This head holds the fixed seal parts of an eight-way liquid valve and takes its tube fittings. Distances in mm from its housing face; angles from one side over the top.
- Housing: 36 H7 bore, 3.5 deep; 2 mm dowel at 67.5° on a 29.5 circle, standing out 2.5; M2.5 x 25 screws on that circle from 0°, entering 4.
- Lip seal: 25 outside, at 0 to 3, round a 20 shaft.
- Ceramic disc: 21.9 across, at 7 to 10.5; may lift 0.3 at most on a 0.5 thick spiral ring.
- Plastic liner: 21.55 across, at 10.5 to 22, pushed outward by 220 N; its 11.8 nose runs on through.
- Two 2 mm pins on a 17 circle from 0°, ending at 24.6.
- Eight M6 x 1 fittings at 14.5, every 45° from 22.5°, sealing on the liner 10.2 from the axis.
- End plate at 26: four M3 screws on a 29.5 circle from 45°, entering 4.5.
- Acid leaks between seal and disc must show and drain.

Leaked acid stands against this part, so it is 316, turned on the bar and drilled from both ends. The fittings' holes are drilled and tapped in an indexing jig.

The bore steps from 25 for the lip seal to 22 for the ceramic and 21.5 for the liner, which is pressed in by 0.05. A 4 mm floor with a 12 mm hole takes the 220 N and passes the nose. A groove 22.6 across and 0.6 wide holds the spiral ring. The pins stand on a step where their 2 mm holes narrow to 1.9.

The head screws run midway between fittings. At 14.75 mm radius a port's axis is 5.6 mm away, which leaves 1.2 mm of wall between the M6 thread and the 2.9 hole.

Four 1.5 mm holes at 5.6 mm show a leak. A 3 mm drain sits 15° from the bottom, beside the lowest screw. Liquid can stand only 0.1 deep there, 0.9 below the shaft.

The part in OpenSCAD (millimetres):

```openscad
// Port head, built about its own z: z = 0 is its housing face, y is up, and angles count from x.
//
// Names in _X count along the valve from the motor plate's inner face, 65.5 before the housing face.

$fn = 96;
EPS = 0.01;

SLIP = 0.03;  // play of a pilot or a sliding seat, off the shaft
LEAD_IN = 0.3;
PITCH = 0.5;  // M3
CLEAR = 2.9;  // M2.5
// carbide drills, and those of the drill press
POINT = 140;
JIG_POINT = 118;
// ISO 2338 pins, the hole that slips over them, the drill before the reamer
PIN_D = 2;
PIN_SLIP_D = 2.1;
PIN_DRILL_D = 1.9;
POST_L = 41;
HOUSING_X = POST_L;
HOUSING_L = 21;
STEP_L = 7;
RECESS_L = 3.5;
RAMP_L = 0.5;
HEAD_X = HOUSING_X + HOUSING_L + STEP_L - RECESS_L;
HEAD_D = 36;
HEAD_L = 26;
// M6 x 1 flat-bottom ports for flanged tube fittings
PORTS = 8;
PORT_FIRST = 22.5;
PORT_X = 80;
PORT_D = 6;
PORT_SINK_D = 6.8;
PORT_STEP = 360 / PORTS;
// leak holes, and the spot between port 8 (at 157.5 degrees) and port 1 (at 202.5)
WEEPS = 4;
WEEP_D = 1.5;
WEEP_X = 71.1;
MARK_L = 0.3;
MARK_ANGLE = 180;
// beside the lowest head screw: a leak stands 0.1 deep, 0.9 under the shaft
DRAIN_D = 3;
DRAIN_ANGLE = 285;
NOSE_HOLE_D = 12;
HEAD_BORE_D = 22;
HEAD_BORE_L = 22;
LINER_SEAT_D = 21.5;
LINER_SEAT_L = 10.5;
HEAD_SCREWS = 4;
HEAD_PCD = 29.5;
COUNTERBORE_D = 4.8;
COUNTERBORE_L = 5;
END_TAP_L = 5.5;
// clocks the head on the housing
DOWEL_ANGLE = 67.5;
DOWEL_L = 6;
DOWEL_IN = 3.5;
LINER_L = 11.5;
STATOR_T = 3.5;
// the pins stand on a step in the head; the longest (16.5) stays 0.3 off the ceramic
STATOR_PIN_PCD = 17;
STATOR_PIN_L = 16;
STATOR_PIN_IN = 1.9;
RETAINER_GROOVE = [22.6, 0.6];
RETAINER_GAP = 0.2;
SEAL_D = 25;
SEAL_L = 3;
LINER_X = HEAD_X + HEAD_BORE_L - LINER_L;
STATOR_X = LINER_X - STATOR_T;
RETAINER_X = STATOR_X - RETAINER_GAP - RETAINER_GROOVE[1];

function polar(radius, angle) = [radius * cos(angle), radius * sin(angle)];

function circle_of(pcd, count, first = 0) =
    [for (k = [0 : count - 1]) polar(pcd / 2, first + k * 360 / count)];

// A round piece, from half its section as [diameter, z].
module turned(points) {
    rotate_extrude() polygon([for (p = points) [p[0] / 2, p[1]]]);
}

// Places on a face square to z, which looks up or down.
module face_at(points, z, up = 1) {
    for (p = points)
        translate([p[0], p[1], z]) rotate([up > 0 ? 0 : 180, 0, 0]) children();
}

// Places on a round face, each looking outward.
module around(radius, angles, z) {
    for (a = angles)
        rotate([0, 0, a]) translate([radius, 0, z]) rotate([0, 90, 0]) children();
}

module bore(d, depth) {
    translate([0, 0, -depth]) cylinder(d = d, h = depth + EPS);
}

function point_length(d, angle = POINT) = d / 2 / tan(angle / 2);

module drilled(d, depth, angle = POINT) {
    turned([[0, -depth - point_length(d, angle)], [d, -depth], [d, EPS], [0, EPS]]);
}

module countersunk(d) {
    translate([0, 0, -d / 2]) cylinder(r1 = 0, r2 = d / 2 + EPS, h = d / 2 + EPS);
}

function core_depth(depth) = depth + 2 * PITCH;

module tapped(d, depth) {
    drilled(d - PITCH, core_depth(depth));
    bore(d, depth);
}

HEAD_SCREW_AT = circle_of(HEAD_PCD, HEAD_SCREWS);
END_SCREW_AT = circle_of(HEAD_PCD, HEAD_SCREWS, 45);
DOWEL_AT = polar(HEAD_PCD / 2, DOWEL_ANGLE);
PORT_ANGLES = [for (k = [0 : PORTS - 1]) PORT_FIRST + k * PORT_STEP];
WEEP_ANGLES = [for (k = [0 : WEEPS - 1]) 45 + k * 360 / WEEPS];
STATOR_PIN_AT = circle_of(STATOR_PIN_PCD, 2);
HEAD_OD = HEAD_D - SLIP;
HEAD_OUTSIDE = [[HEAD_OD - 2 * LEAD_IN, 0], [HEAD_OD, LEAD_IN], [HEAD_OD, HEAD_L]];
LINER_SEAT_Z = HEAD_BORE_L - LINER_SEAT_L;
RETAINER_Z = RETAINER_X - HEAD_X;
HEAD_INSIDE = [
    [LINER_SEAT_D, HEAD_BORE_L],
    [LINER_SEAT_D, LINER_SEAT_Z],
    [HEAD_BORE_D, LINER_SEAT_Z - RAMP_L],
    [HEAD_BORE_D, SEAL_L + LEAD_IN],
    [HEAD_BORE_D + 2 * LEAD_IN, SEAL_L],
    [SEAL_D, SEAL_L],
    [SEAL_D, LEAD_IN],
    [SEAL_D + 2 * LEAD_IN, 0]
];
DOWEL_HOLE_L = DOWEL_L - DOWEL_IN + 0.5;
STATOR_PIN_SEAT = STATOR_PIN_L - STATOR_PIN_IN - LINER_L;

module head() {
    difference() {
        turned(concat(
            HEAD_OUTSIDE,
            [[NOSE_HOLE_D, HEAD_L], [NOSE_HOLE_D, HEAD_BORE_L]],
            HEAD_INSIDE
        ));
        translate([0, 0, RETAINER_Z])
            cylinder(d = RETAINER_GROOVE[0], h = RETAINER_GROOVE[1]);
        around(HEAD_OD / 2, PORT_ANGLES, PORT_X - HEAD_X) {
            bore(PORT_D, HEAD_D / 4);
            countersunk(PORT_SINK_D);
        }
        around(HEAD_OD / 2, WEEP_ANGLES, WEEP_X - HEAD_X)
            bore(WEEP_D, HEAD_D / 4);
        around(HEAD_OD / 2, [DRAIN_ANGLE], WEEP_X - HEAD_X)
            bore(DRAIN_D, HEAD_D / 4);
        around(HEAD_OD / 2, [MARK_ANGLE], WEEP_X - HEAD_X)
            drilled(WEEP_D, MARK_L, JIG_POINT);
        face_at(HEAD_SCREW_AT, HEAD_L) {
            bore(CLEAR, HEAD_L + EPS);
            bore(COUNTERBORE_D, COUNTERBORE_L);
        }
        face_at(END_SCREW_AT, HEAD_L)
            tapped(3, END_TAP_L);
        face_at(STATOR_PIN_AT, HEAD_BORE_L, -1) {
            bore(PIN_DRILL_D, HEAD_L - HEAD_BORE_L + EPS);
            bore(PIN_D, STATOR_PIN_SEAT);
        }
        face_at([DOWEL_AT], 0, -1)
            drilled(PIN_SLIP_D, DOWEL_HOLE_L);
    }
}

head();
```
